A felt ring keeps dust out of a robot's forearm roll joint, but the rotating link that it should rub on is only 76 mm wide and leaves part of the ring without a running face. Provide that face. With the rotating link's end as z 0, the fixed housing's face is at z 2; the felt, 106 mm outside, 91 inside and 2.2 thick when free, lies in a recess 1 mm deep in the housing and should be squeezed by about a tenth. A 66 mm shaft spigot passes through the middle; from z 0.5 the shaft widens in a cone, to 70 mm at z 5.5. The housing is 110 mm wide. The joint turns up to 270° each way at 400°/s. Load is only the felt's drag. Quantity: 1,500 a year.

The felt needs an unbroken ring to run on, so the answer is a flat disc bonded to the rotating link's end.

Its thickness follows from the squeeze. The recess and the gap give 1 + 2 = 3 mm; a 1 mm disc leaves 2.0 mm for felt that is 2.2 mm thick. The disc also keeps 1 mm of air to the housing's face.

At 108 mm outside diameter it covers the 106 mm felt with 1 mm to spare all round, and stays inside the housing's width. The 67 mm hole clears the 66 mm spigot, which does the centring of the joint and must not touch the disc. At the disc's upper face the shaft's cone has grown to 66.4 mm, which leaves 0.3 mm all round. So a stepped plug in the link's seat for the spigot centres the disc while the adhesive sets.

It overhangs the link by 16 mm at each side, where only soft felt presses on it. Sheet of 5052-H32 is stiff enough for that. Laser cutting needs no tool, and black anodising gives the felt a hard surface.

The model, in build123d:

```python
"""Wiper plate."""

import math
from build123d import *

DRAFT = 2
LEAD_IN = 0.4  # chamfer at the mouth of a seat
REAM_STOCK = 0.2
PITCH = {3: 0.5, 4: 0.7, 5: 0.8, 6: 1, 8: 1.25, 10: 1.5, 12: 1.75}
CENTRE = [(0, 0)]


def polar(radius, angle, centre=(0, 0)):
    return centre[0] + radius * math.cos(math.radians(angle)), centre[1] + radius * math.sin(math.radians(angle))


def slope(length, angle=DRAFT):
    return length * math.tan(math.radians(angle))


SLOT_TRAVEL = 4  # not used here, as this disc has no slots
WIPER_PLATE, WIPER_PLATE_T = (108, 67), 1  # diameters outside and of the hole, then thickness; the rotating link is narrower than the felt, which runs on this disc


def point(axis, level, u=0, v=0):
    """The place (u, v) in the plane that crosses the axis at that level."""
    return Vector({"X": (level, u, v), "Y": (u, level, v), "Z": (u, v, level)}[axis[-1]])


def way(side):
    return point(side, -1 if side[0] == "-" else 1)


def arcs_of(arcs, inset=0):
    """Start, middle, end, centre and radius of each arc of an outline."""
    arcs = [(u, v, r - inset) for u, v, r in arcs]
    normals = [math.degrees(math.atan2(b[1] - a[1], b[0] - a[0]) - math.acos((a[2] - b[2]) / math.dist(a[:2], b[:2])))
               for a, b in zip(arcs, arcs[1:] + arcs[:1])]
    found = []
    for (u, v, r), enter, leave in zip(arcs, normals[-1:] + normals, normals):
        sweep = (leave - enter) % 360 if r > 0 else -((enter - leave) % 360)
        found.append((*(polar(r, enter + sweep * t, (u, v)) for t in (0, 0.5, 1)), (u, v), r))
    return found


def outline(arcs, level, inset=0, axis="Y"):
    """The sketch of an outline."""
    bends = [[point(axis, level, *p) for p in arc[:3]] for arc in arcs_of(arcs, inset)]
    edges = []
    for bend, following in zip(bends, bends[1:] + bends[:1]):
        edges += [Edge.make_three_point_arc(*bend), Edge.make_line(bend[2], following[0])]
    return Face(Wire(edges))


def pad(arcs, start, end, inset=0, axis="Y", mode=Mode.ADD):
    """Extrudes an outline between two levels."""
    extrude(outline(arcs, start, inset, axis), amount=abs(end - start), dir=point(axis, end - start).normalized(), mode=mode)


def rods(axis, d, start, end, spots=CENTRE, mode=Mode.ADD, taper=0):
    """Round bosses or holes between two levels; with taper they narrow toward the end."""
    planes = [Plane(point(axis, start, *p), z_dir=point(axis, end - start)) for p in spots]
    length = abs(end - start)
    add([Solid.make_cone(d / 2, d / 2 - slope(length, taper), length, p) if taper else Solid.make_cylinder(d / 2, length, p) for p in planes], mode=mode)


def pitch_of(cut):
    return cut.fine or PITCH.get(cut.d)


def core_depth(cut):
    """The drill goes three pitches past a thread, and a little past a reamer."""
    return cut.depth + (3 * pitch_of(cut) if cut.kind == "tap" else 1)


def machine(cuts):
    """Drills, taps and bores; seats get their lead-in."""
    for cut in cuts:
        r = cut.d / 2
        wall = [(r, 0), (r, cut.depth)]
        if cut.kind == "tap":
            wall += [(r - pitch_of(cut) / 2, cut.depth), (r - pitch_of(cut) / 2, core_depth(cut))]
        if cut.kind == "ream":
            wall += [(r - REAM_STOCK / 2, cut.depth), (r - REAM_STOCK / 2, core_depth(cut))]
        if cut.kind == "seat":
            wall = [(r + LEAD_IN, 0), (r, LEAD_IN), (r, cut.depth)]
        section = [(0, 0), (r, 0), (0, cut.depth)] if cut.kind == "mark" else [(0, 0), *wall, (0, wall[-1][1])]
        tool = Solid.revolve(Face(Wire.make_polygon([(x, 0, -z) for x, z in section])), 360, Axis.Z)
        add([at * tool for at in mouths(cut)], mode=Mode.SUBTRACT)


def stand(side, level, spot=(0, 0), toward=0):
    """A place on a face: z points out of it, and x lies at that angle in its plane."""
    return Plane(point(side, level, *spot), x_dir=point(side, 0, *polar(1, toward)), z_dir=way(side)).location


def mouths(cut, lift=0):
    """The places at a pattern's holes, lifted out of them by so much."""
    return [stand(cut.side, cut.level, spot) * Pos(0, 0, lift) for spot in cut.spots]


edge = WIPER_PLATE[0]
thickness = WIPER_PLATE_T
holes = ()
windows = [WIPER_PLATE[1]]
slots = ()
cuts = ()

with BuildPart() as part:
    for shape, mode in ((edge, Mode.ADD), *((w, Mode.SUBTRACT) for w in windows)):
        if isinstance(shape, list):
            pad(shape, 0, thickness, axis="Z", mode=mode)
        else:
            rods("Z", shape, 0, thickness, mode=mode)
    for d, spots in holes:
        rods("Z", d, 0, thickness, spots, Mode.SUBTRACT)
    for d, spots in slots:
        with BuildSketch():
            with Locations(*spots):
                SlotCenterToCenter(SLOT_TRAVEL, d)
        extrude(amount=thickness, mode=Mode.SUBTRACT)
    machine(cuts)

result = part.part
```
